A slim air cylinder stands upright on a sliding plate and pushes a screw nozzle down. This part joins the two.

Measured from the cylinder's axis:

- Cylinder: 18 mm end cap, M10 x 1 nose 8 mm long pointing down, with a 4 mm nut.
- Sliding plate: 8 mm thick, its top edge running from 11 to 19 mm behind the axis. Two M4 threads in that edge are 15 mm behind, one 12 mm to the left and one 2 mm to the right.
- A screwdriver's flat back is 12 mm in front.
- A fixed guide rail stands behind the sliding plate, its near edge 20 mm to the left.
- Force: 90 N up or down, several times a minute.
- 100 a year, indoors.

The cylinder's nose sets the thickness: 8 mm of thread less a 4 mm nut leaves 4 mm. So this is a flat piece of 4 mm S235, laser cut and zinc plated, lying on the plate's top edge.

It measures 26 x 31 mm. The front edge is 10 mm ahead of the cylinder's axis, 2 mm short of the screwdriver. The left edge is at 17 mm, 3 mm short of the rail. A 10.3 mm hole takes the nose and two 4.5 mm holes the screws.

When the cylinder pushes down, its body lifts and bends the bracket about the screws: 90 x 15 = 1,350 N mm. Across the two holes 26 - 9 = 17 mm of width remain, so the stress is 1,350 / (17 x 4² / 6) = 30 MPa. Steel bears that for as many strokes as the cell will make.

The model, in FreeCAD:

```python
"""Small bracket. The cylinder's axis is at x = -6, y = -110; the front is toward -y, and z = 0 is the underside."""

import FreeCAD as App
import Part
from FreeCAD import Vector

CLEARANCE = {3: 3.4, 4: 4.5, 5: 5.5, 6: 6.6, 8: 9}
BACK_Y = -68
BACK_T = 10
BACK_FACE = BACK_Y - BACK_T
SLIDE_Y = BACK_FACE - 13
SLIDE_T = 8
BRACKET_PLATE_T, BRACKET_FRONT = 4, -120
SMALL_BRACKET_X = (-23, 3)
SMALL_BRACKET_SCREW_X = (-18, -4)

SMALL_CYLINDER_AT = (-6, -110)
SMALL_CYLINDER_NOSE = (10, 1, 8)  # thread, pitch, length


def disc(d, z0, z1, spots=((0, 0),)):
    return [Part.makeCylinder(d / 2, z1 - z0, Vector(x, y, z0)) for x, y in spots]


def prism(xs, ys, z0, z1, radius):
    box = Part.makeBox(xs[1] - xs[0], ys[1] - ys[0], z1 - z0, Vector(xs[0], ys[0], z0))
    upright = [e for e in box.Edges if e.BoundBox.ZLength > (z1 - z0) / 2]
    return box.makeFillet(radius, upright)


SMALL_BRACKET_SPOTS = [(x, SLIDE_Y - SLIDE_T / 2) for x in SMALL_BRACKET_SCREW_X]


def make_small_bracket():
    bracket = prism(SMALL_BRACKET_X, (BRACKET_FRONT, SLIDE_Y + 2), 0, BRACKET_PLATE_T, 4)
    holes = disc(SMALL_CYLINDER_NOSE[0] + 0.3, 0, BRACKET_PLATE_T, [SMALL_CYLINDER_AT])
    holes += disc(CLEARANCE[4], 0, BRACKET_PLATE_T, SMALL_BRACKET_SPOTS)
    return bracket.cut(holes)


result = make_small_bracket()
Part.show(result)
```
